Background: a drone's spray boom is a 20 mm tube with a 1 mm wall and a 5 mm port at every nozzle. This part fixes a nozzle over its port.

Requirements, measured from the tube's axis:
- The nozzle has an M10 × 1 stud 7.5 mm long below its shoulder. A thinner pilot ends 10.5 mm below the shoulder and must stand in the port.
- A rubber seal, 8.6 mm in diameter and 1.95 mm thick over the port, must be squeezed by 0.45 mm when the shoulder seats.
- Screwing in the nozzle must also fix the part on the tube; with the nozzle out, it must slide along the tube.
- Neighbouring nozzles are 67 mm away. A parallel rail behind leaves 24 mm of room.
- Crop spray at up to 3.5 bar.
- 14,000 a year.

At 14,000 a year a die pays, so the saddle is cast in A380, then reamed, tapped and nickel-plated against the spray.

A sleeve 26 mm long and 26 mm in diameter slides on the tube with a 20.2 mm bore, which leaves a 2.9 mm wall. Small chamfers lead it on.

The boss height follows from the stack: 10 mm to the tube's surface, 1.5 mm of squeezed seal and 7.5 mm of stud put the shoulder's seat at 19 mm. The pilot then ends at 8.5 mm, half a millimetre past the tube's wall. As the stud presses the seal on the tube, it pulls the sleeve tight from the other side, so no second fastener is needed. But this takes up the bore's play and lifts the seat by 0.1 mm: a 19 mm boss would put it at 19.1 mm from the tube's axis and squeeze the seal by only 0.35 mm, 0.1 mm too little. So the boss is 18.9 mm high, which brings the tightened seat to 19 mm and the squeeze to 0.45 mm.

The boss tapers from 21 to 18 mm for draft. A 10.8 mm relief, 2.7 mm deep, clears the end of the stud's thread at the shoulder. Below it about 4 mm of full thread engages. The seal sees only 58 mm² × 0.35 MPa = 20 N.

The model, in build123d:

```python
"""Saddle."""

import math
from build123d import *

SIDES = (1, -1)
TUBE_BOND = 0.2
BOOM_D = 20
RING_GROOVE = (1.2, 2)
SLEEVE_RING_X = 9  # with an inlet only: from the sleeve's middle to the O-ring groove on each side
SADDLE_D, SADDLE_L, SADDLE_BOSS_D, SADDLE_H, SADDLE_DRAFT = 26, 26, 18, 18.9, 2  # the height is from the sleeve's axis, which the tightened nozzle lifts 0.1 above the tube's
SADDLE_LEAD = 0.6
INLET_D = 13.5  # with an inlet only: the hole that takes its boss
NOZZLE_THREAD = 10
RING_SEAT = (14, 1.15)
THREAD_RELIEF = (10.8, 2.7)
BLOCK_SEAT = 30
SPIGOT_D = 8
STEM_THREAD = 13
STEM_MOUTH = (8.5, 2)  # with an inlet only: the wider mouth of its tapped port, diameter and depth
UP, DOWN = (Align.CENTER, Align.CENTER, Align.MIN), (Align.CENTER, Align.CENTER, Align.MAX)
CUT = Mode.SUBTRACT
tan = lambda degrees: math.tan(math.radians(degrees))


def outline(points):
    """A face through (x, y) corners; a third number rounds that corner."""
    face = Face(Wire.make_polygon([p[:2] for p in points]))
    for x, y, radius in (p for p in points if len(p) > 2):
        face = face.fillet_2d(radius, [face.vertices().sort_by_distance((x, y, 0))[0]])
    return face if face.normal_at().Z > 0 else -face


def half_section(outside, bore=0):
    """The section of a round piece: its outside as (r, z) from below, and its bore as a radius or likewise."""
    inside = bore if isinstance(bore, list) else [(bore, outside[0][1]), (bore, outside[-1][1])]
    return Plane.XZ * outline(outside + inside[::-1])


def along_x(x=0, y=0, z=0):
    return Location((x, y, z), (0, 90, 0))


def make_turned(outside, bore=0):
    with BuildPart() as piece:
        revolve(half_section(outside, bore), Axis.Z)
    return piece.part


both = lambda x: [x, -x]
SLEEVE_R, GROOVE_R = (BOOM_D + TUBE_BOND) / 2, BOOM_D / 2 + RING_GROOVE[0]


def cast_boss(d, hole, length):
    """A boss down from the origin; round its hole its end is drafted."""
    return make_turned([(hole / 2, -length), (d / 2, (d - hole) / 2 * tan(SADDLE_DRAFT) - length), (d / 2, 0)])


def saddle_body(inlet):
    with BuildPart() as body:
        with Locations(along_x()):
            Cylinder(SADDLE_D / 2, SADDLE_L)
        chamfer(body.edges().filter_by(GeomType.CIRCLE), 1)
        Cone(SADDLE_BOSS_D / 2 + 1.5, SADDLE_BOSS_D / 2, SADDLE_H, align=UP)
        if inlet:
            add(cast_boss(INLET_D - TUBE_BOND, SPIGOT_D + 1, BLOCK_SEAT))
    return body.part


def lead_ins(length, axis):
    """The chamfers at both mouths of a sleeve."""
    return [Solid.make_cone(SLEEVE_R + SADDLE_LEAD, SLEEVE_R - 2, SADDLE_LEAD + 2, Plane(side * length / 2 * axis.direction, z_dir=-side * axis.direction)) for side in SIDES]


def ring_grooves(axis, apart=SLEEVE_RING_X):
    return [Solid.make_cylinder(GROOVE_R, RING_GROOVE[1], Plane((at - RING_GROOVE[1] / 2) * axis.direction, z_dir=axis.direction)) for at in both(apart)]


def nipple_port(length):
    """Down from its mouth at the origin, tapped M8 x 1."""
    mouth, deep = STEM_MOUTH
    return make_turned([(SPIGOT_D / 2 - 0.5, -length), (SPIGOT_D / 2 - 0.5, -STEM_THREAD), (SPIGOT_D / 2, -STEM_THREAD), (SPIGOT_D / 2, -deep), (mouth / 2, -deep), (mouth / 2, 0)])


inlet = False

with BuildPart() as saddle:
    add(saddle_body(inlet))
    with Locations(along_x()):
        Cylinder(SLEEVE_R, SADDLE_L, mode=CUT)
    add(lead_ins(SADDLE_L, Axis.X), mode=CUT)
    Cylinder(NOZZLE_THREAD / 2, SADDLE_H, align=UP, mode=CUT)
    with Locations((0, 0, SADDLE_H)):
        for d, depth in [RING_SEAT] * inlet + [THREAD_RELIEF]:
            Cylinder(d / 2, depth, align=DOWN, mode=CUT)
    if inlet:
        add([Rot(180, 0, 0) * Pos(0, 0, BLOCK_SEAT) * nipple_port(BLOCK_SEAT), *ring_grooves(Axis.X)], mode=CUT)

result = saddle.part
```
